- Root of a drone's rotor arm; it swings 122° by hand between flight and transport.
- Datum: hinge pin's axis at mid-height; u runs along the arm, v toward the latch.
- Hinge: 10 mm pin through two fixed lugs, 62 mm over their thrust washers. Their stop face is at u 38.
- Arm: carbon tube, 45 mm outside, axis at v 7, starting at u 46; a 4 mm dowel at u 56 sets its roll.
- Latch lever: 40 mm wide, on 8 mm pivots at (66, 47). Its 6 mm link runs from (10, 30) to (99, 53) and pulls 1.5 kN. A slot along the lever's middle, 10 mm wide and ending at u 125, takes the link and the hook.
- Catch: 6 mm sprung bolt along v 46, nose at u 118.5, withdrawing 5 mm. A 4 × 15 mm switch faces the nose at v 45.
- Leads and a 10 mm hose enter the tube past the pin.
- Lift: 345 N at u 721.
- Outdoors; 1,600 a year.

Fork, tube socket, latch lugs and hook all belong in one piece, because their positions decide whether the latch closes. Milling that from solid would remove most of the block, so it is an investment casting in A356-T6 with the fits, the slit and the hose's slot machined.

The lift makes 345 × 0.721 = 249 N m. If the pin carried it alone, each cheek would push with 3.6 kN; over 7.35 mm of cheek on a 10 mm pin that is 49 MPa. The fork's milled lands stand 62.3 mm apart, for 0.15 mm of play a side. Spot faces give the pin's head and washer true seats.

The tube stands 61 mm deep in a 45.2 mm bore, bonded, doweled and pinched by an M4 screw across a sawn slit. Two lugs, 41.6 mm apart, straddle the lever. The hook reaches 3.5 mm over the bolt's nose and holds the switch in a bore along the arm. A window lets leads and hose through, and a slot takes the hose when the arm is folded. Shallow pockets lighten cheeks and lugs.

CAD program (build123d, mm):

```python
"""Arm head."""

import math
from collections import namedtuple
from functools import cache
from build123d import *

CUT = Mode.SUBTRACT
UP = (0, 0, 1)
DOWN = (0, 0, -1)
EAST = (1, 0, 0)
WEST = (-1, 0, 0)
SOUTH = (0, -1, 0)
SIDES = (1, -1)
PITCH = {2.5: 0.45, 3: 0.5, 4: 0.7, 5: 0.8, 6: 1, 10: 1}  # M10 x 1 is a fine thread; this part has only an M4
LEAD_IN = 0.4  # at the mouth of a reamed hole
Bore = namedtuple("Bore", "at way d depth kind blind", defaults=("drill", False))  # kind: drill, tap or ream


def sin(a):
    return math.sin(math.radians(a))


def tan(a):
    return math.tan(math.radians(a))


def at(point, way=UP, x=None):
    """A place whose z points along way."""
    return Location(Plane(origin=point, z_dir=way, x_dir=x))


def mirrored(half):
    """A whole outline from its half at x > 0."""
    return [*half, *((-p[0], *p[1:]) for p in reversed(half) if p[0])]


def outline(points):
    """A flat face through (x, y) or (x, y, corner radius)."""
    corners = []
    for a, p, b in zip(points[-1:] + points[:-1], points, points[1:] + points[:1]):
        here = Vector(*p[:2])
        back, on = (Vector(*a[:2]) - here).normalized(), (Vector(*b[:2]) - here).normalized()
        if len(p) < 3 or not p[2]:
            corners.append((here, None, here))
            continue
        half = back.get_angle(on) / 2
        run = p[2] / tan(half)
        corners.append((here + back * run, here + (back + on).normalized() * (p[2] / sin(half) - p[2]), here + on * run))
    edges = []
    for (start, middle, end), after in zip(corners, corners[1:] + corners[:1]):
        if middle is not None:
            edges.append(Edge.make_three_point_arc(start, middle, end))
        if (after[0] - end).length > 1e-6:
            edges.append(Edge.make_line(end, after[0]))
    return Face(Wire(edges))


def inset(points, t):
    """The same outline, t further in."""
    turn = math.copysign(1, sum(a[0] * b[1] - a[1] * b[0] for a, b in zip(points, points[1:] + points[:1])))
    out = []
    for a, p, b in zip(points[-1:] + points[:-1], points, points[1:] + points[:1]):
        u, v = Vector(p[0] - a[0], p[1] - a[1]).normalized(), Vector(b[0] - p[0], b[1] - p[1]).normalized()
        move = Vector(-u.Y - v.Y, u.X + v.X) * (turn * t / (1 + u.dot(v)))
        radius = [max(p[2] - t * math.copysign(1, u.cross(v).Z * turn), 0.5)] if len(p) > 2 and p[2] else []
        out.append((p[0] + move.X, p[1] + move.Y, *radius))
    return out


def box(x0, x1, y0, y1, r=0):
    return [(x0, y0, r), (x1, y0, r), (x1, y1, r), (x0, y1, r)]


SKETCH_PLANES = {"X": (Plane.YZ, 1), "Y": (Plane.XZ, -1), "Z": (Plane.XY, 1)}


def sketch(axis, points, level):
    """An outline square to an axis: (y, z) across X, (x, z) across Y, (x, y) across Z."""
    plane, way = SKETCH_PLANES[axis]
    return plane.offset(level * way) * outline(points)


def pad(axis, points, start, end, mode=Mode.ADD, draft=0):
    """Extrudes an outline along an axis; with draft it narrows toward the end."""
    if draft:
        wires = [sketch(axis, p, level).outer_wire() for p, level in ((points, start), (inset(points, abs(end - start) * tan(draft)), end))]
        return add(Solid.make_loft(wires, ruled=True), mode=mode)
    way = Vector(*(math.copysign(1, end - start) * (k == axis) for k in "XYZ"))
    return extrude(sketch(axis, points, start), abs(end - start), dir=way, mode=mode)


def turned(profile, mode=Mode.ADD, place=Location()):
    """Revolves (r, z) or (r, z, corner radius) about z."""
    return add(place * Solid.revolve(sketch("Y", profile, 0), 360, Axis.Z), mode=mode)


def rod(point, way, d, length, mode=Mode.ADD):
    return add(Solid.make_cylinder(d / 2, length, Plane(origin=point, z_dir=way)), mode=mode)


def drill(bores):
    """Cuts holes; under a blind thread the tap drill runs three pitches on."""
    for b in bores:
        rod(b.at, b.way, b.d, b.depth, CUT)
        if b.kind == "tap" and b.blind:
            rod(b.at, b.way, b.d - PITCH[b.d], b.depth + 3 * PITCH[b.d], CUT)
        if b.kind == "ream":
            turned([(0, 0), (b.d / 2 + LEAD_IN, 0), (0, b.d / 2 + LEAD_IN)], CUT, at(b.at, b.way))


ARM_OFFSET = 7
TUBE_D = 45
PIN_D = 8
HINGE_PIN_D = 10
LUG_TOP = 29
SPACER_T = 2
CHEEK_IN, HEAD_TOP, CHEEK_NOSE, CHEEK_LEAD_IN, MOUTH_HALF = 30.5, 39, -25, (3, 2), 20  # as cast
FORK_PLAY, SPOT_DEPTH, LAND_END, LAND_HALF = 0.15, 0.5, 11, 17.5  # a land is milled in each cheek, and each head lies on a spot face
LAND, PIN_SEAT = LUG_TOP + SPACER_T + FORK_PLAY, HEAD_TOP - SPOT_DEPTH
STOP_U, BASE_U, COLLAR_U, SLEEVE_U = 38, 46, 79, 107
COLLAR_D, SLEEVE_D, BAND_U = 55, 51, 66
LATCH_PIVOT = (66, 47)
LATCH_LUG_IN = 20.8
LATCH_LUG_TOP = 28.3
PIVOT_SEAT = LATCH_LUG_TOP - SPOT_DEPTH
BOLT_V = 46
BOLT_D = 6
HOOK_UNDER, HOOK_W, HOOK_FACE = BOLT_V + BOLT_D / 2 + 0.3, 8.4, 117.5
SENSOR = (4, 15)
SENSOR_V = 45
HOOK = [(98, 31), (SLEEVE_U, 31), (HOOK_FACE, 38, 3), (HOOK_FACE, HOOK_UNDER), (122, HOOK_UNDER), (122, HOOK_UNDER + 0.5), (118, 54), (115, 53.5), (110.5, 49), (104, 48.3, 1)]
TUBE_PIN_U, TUBE_PIN = 56, (4, 8)  # a dowel sets the roll of the tube in the head
PINCH = (72.5, ARM_OFFSET - 30.5)
CHEEK = [(BASE_U, -14, 2), (STOP_U, -29, 3), (-6, -29, 3), (CHEEK_NOSE, -11, 5), (CHEEK_NOSE, 11, 5), (-5, 27, 5), (STOP_U - 4, 30, 3), (BASE_U, 20, 2)]
CHEEK_POCKETS = [[(12, -24, 2), (35, -24, 2), (41, -12, 2), (41, -2, 2), (12, -2, 2)], [(12, 2, 2), (41, 2, 2), (41, 18, 2), (32, 25, 2), (12, 23, 2)], [(-4, -24, 2), (8, -24, 2), (8, -10, 2), (-18, -10, 1)], [(-3, 22, 2), (8, 23, 2), (8, 10, 2), (-18, 10, 1)]]
HEAD_BASE = [(STOP_U - 5, -29), (STOP_U, -29, 3), (BASE_U, -22), (BASE_U, 42), (STOP_U, 42), (STOP_U, -19), (STOP_U - 5, -24)]
LATCH_LUG = [(BASE_U, ARM_OFFSET), (COLLAR_U, ARM_OFFSET), (COLLAR_U, 30), (73, 60, 8), (BASE_U, 47, 3)]
TUBE_SEAT_D = TUBE_D + 0.2  # bond line
FORK_MOUTH = [(u, w) for w, u in mirrored([(CHEEK_IN + CHEEK_LEAD_IN[1], CHEEK_NOSE), (CHEEK_IN, CHEEK_NOSE + CHEEK_LEAD_IN[0])])]
FORK_LANDS = box(-LAND_HALF, LAND_HALF, -LAND, LAND, 6.5)
SPOT_FACES = {w: [Bore((*p, w * top), (0, 0, -w), d, SPOT_DEPTH) for p, top, d in (((0, 0), HEAD_TOP, 17), (LATCH_PIVOT, LATCH_LUG_TOP, 13))] for w in SIDES}
HEAD_BORES = [Bore((0, 0, PIN_SEAT), DOWN, HINGE_PIN_D, 2 * PIN_SEAT, "ream"), Bore((*LATCH_PIVOT, PIVOT_SEAT), DOWN, PIN_D, 2 * PIVOT_SEAT, "ream"), Bore((*PINCH, 11), DOWN, 4.5, 10), Bore((*PINCH, -11), UP, 4, 10, "tap")]
SENSOR_BORE = Bore((HOOK_FACE, SENSOR_V, 0), WEST, SENSOR[0] + 0.1, SENSOR[1])
TUBE_PIN_BORE = Bore((TUBE_PIN_U, ARM_OFFSET + COLLAR_D / 2, 0), SOUTH, TUBE_PIN[0], 6, "ream")
HOSE_SLOT, HOSE_SLOT_FLOOR = box(-4, BASE_U + 8, -6.5, 6.5, 6), ARM_OFFSET - COLLAR_D / 2 - 0.5  # the hose lies in here when the arm is folded
SLIT_W, SLIT_SAW_D = 2, 63  # a pinch clamp's slit runs out in the arc of the saw
HEAD_SLIT = [(SLEEVE_U + 35, -38.5, 0), (78, -38.5, 0)]


def saw_cut(path, way):
    """What the slitting saw takes when its centre goes along the path."""
    start, end = map(Vector, path)
    with BuildSketch(Plane((start + end) / 2, x_dir=end - start, z_dir=way), mode=Mode.PRIVATE) as slot:
        SlotCenterToCenter((end - start).length, SLIT_SAW_D)
    return Solid.extrude(slot.sketch.faces()[0].moved(Pos(Vector(way) * -SLIT_W / 2)), Vector(way) * SLIT_W)


def arm_head(bore=TUBE_SEAT_D, holes=True):
    """A fork round the bracket's lugs, a socket for the tube and two lugs for the latch."""
    axis = at((0, ARM_OFFSET, 0), EAST)
    with BuildPart() as head:
        turned([(0, BASE_U - 1), (COLLAR_D / 2, BASE_U - 1), (COLLAR_D / 2, BAND_U), (COLLAR_D / 2 + 1.5, BAND_U), (COLLAR_D / 2 + 1.5, COLLAR_U), (SLEEVE_D / 2, COLLAR_U), (SLEEVE_D / 2, SLEEVE_U), (0, SLEEVE_U)], place=axis)
        pad("Z", HEAD_BASE, -CHEEK_IN, CHEEK_IN)
        pad("Z", box(-6, STOP_U - 5, -29, -24), -CHEEK_IN, CHEEK_IN)
        pad("Y", box(-10, 9, -16, 16, 3), -30, -23, CUT)  # window for hose and cables
        pad("X", box(33, 45, -9.5, 9.5), STOP_U - 1, BASE_U + 0.5, CUT)  # notch for the latch's link and the switch's lead
        pad("Z", HOOK, -HOOK_W / 2, HOOK_W / 2)
        pad("Z", box(BAND_U, COLLAR_U, PINCH[1] - 5.5, 0, 5), -11, 11)
        for w in SIDES:
            pad("Z", CHEEK, w * CHEEK_IN, w * HEAD_TOP)
            for pocket in CHEEK_POCKETS:
                pad("Z", pocket, w * (HEAD_TOP - 3), w * HEAD_TOP, CUT)
            pad("Z", LATCH_LUG, w * LATCH_LUG_IN, w * LATCH_LUG_TOP)
            for pocket in ([(49, 24, 1), (60, 24, 1), (61, 39, 1), (56, 44, 1), (49, 42, 1)], [(63, 26, 1), (76, 26, 1), (73, 39, 1), (64, 38, 1)]):
                pad("Z", pocket, w * (LATCH_LUG_TOP - 2), w * LATCH_LUG_TOP, CUT)
        turned([(0, STOP_U - 1), (19, STOP_U - 1), (19, BASE_U), (bore / 2, BASE_U), (bore / 2, SLEEVE_U - 0.6 - (TUBE_SEAT_D - bore) / 2), (TUBE_SEAT_D / 2 + 0.6, SLEEVE_U), (0, SLEEVE_U)], CUT, axis)
        pad("Y", FORK_MOUTH, -MOUTH_HALF, MOUTH_HALF, CUT)
        if holes:
            pad("X", FORK_LANDS, CHEEK_NOSE, LAND_END, CUT)
            add(saw_cut(HEAD_SLIT, UP), mode=CUT)
            pad("Y", HOSE_SLOT, -30, HOSE_SLOT_FLOOR, CUT)
            drill([*SPOT_FACES[1], *SPOT_FACES[-1], *HEAD_BORES, SENSOR_BORE, TUBE_PIN_BORE])
    return head.part


@cache
def make_arm_head():
    return arm_head()


result = make_arm_head()
```
